A mop spindle screws down through its rotating gear, and this part must end that travel by meeting a dog on the gear's hub sideways, then carry the drive to the mop. About the spindle's axis, with z 0 on the hub's top, the dog spans radii 5.4 to 7 mm and 45°, and is 1.9 mm high. The spindle's 10 mm top ends in a hexagon, 5.9 mm across flats and 1.3 mm long, with an M4 screw above. The thread's lead is 2.5 mm and its start angle varies, yet at the stop the part must sit about 0.1 to 0.5 mm above the hub. Peak torque is 0.4 N·m, in damp air. Two per robot: 600,000 a year.

If the part landed flat on the hub, the thread would tighten and might not release. So a finger meets the dog sideways while the washer still hovers above the hub.

The hexagon gives six mounting positions, 2.5/6 = 0.42 mm of travel apart. The fitter picks the one that lands nearest the middle of the window.

The body is 10 mm across and passes inside the dog. The finger reaches a radius of 7.5 mm and spans 26°. At 0.4 N·m the dog pushes with about 65 N at 6.2 mm. Bending at the finger's root is 65 × 1.2/1.29 mm³ = 60 MPa, well within mild steel.

A flat shape with one hole suits stamping from 1.5 mm galvanised strip. The zinc protects the faces against damp, and 0.4 mm radii relieve the finger's corners.

The part in FreeCAD (millimetres):

```python
"""Stop washer. Here z 0 is its underside, which stops about 0.3 mm above the hub's top; the finger points along +X."""

import math
import FreeCAD as App
import Part
from FreeCAD import Vector


def polar(radius, angle):
    return Vector(radius * math.cos(math.radians(angle)), radius * math.sin(math.radians(angle)), 0)


SPINDLE_D = 10
FINGER_R, FINGER_ARC, FINGER_T, FINGER_AF = 7.5, 26, 1.5, 6     # of its six places on the spindle's hexagon, the washer takes the one that stops it nearest to 0.3 mm above the hub


def hexagon(across_flats):
    corners = [polar(across_flats / math.sqrt(3), a) for a in range(0, 360, 60)]
    return Part.Face(Part.makePolygon(corners + corners[:1]))


# disc and finger in one outline
r, half = SPINDLE_D / 2, FINGER_ARC / 2
outline = Part.Wire([
    Part.Arc(polar(r, half), polar(r, 180), polar(r, -half)).toShape(),
    Part.LineSegment(polar(r, -half), polar(FINGER_R, -half)).toShape(),
    Part.Arc(polar(FINGER_R, -half), polar(FINGER_R, 0), polar(FINGER_R, half)).toShape(),
    Part.LineSegment(polar(FINGER_R, half), polar(r, half)).toShape(),
])
washer = Part.Face(outline).extrude(Vector(0, 0, FINGER_T))
washer = washer.makeFillet(0.4, [e for e in washer.Edges if e.BoundBox.ZLength > FINGER_T / 2])
washer = washer.cut(hexagon(FINGER_AF).extrude(Vector(0, 0, FINGER_T)))

result = washer
Part.show(result)
```
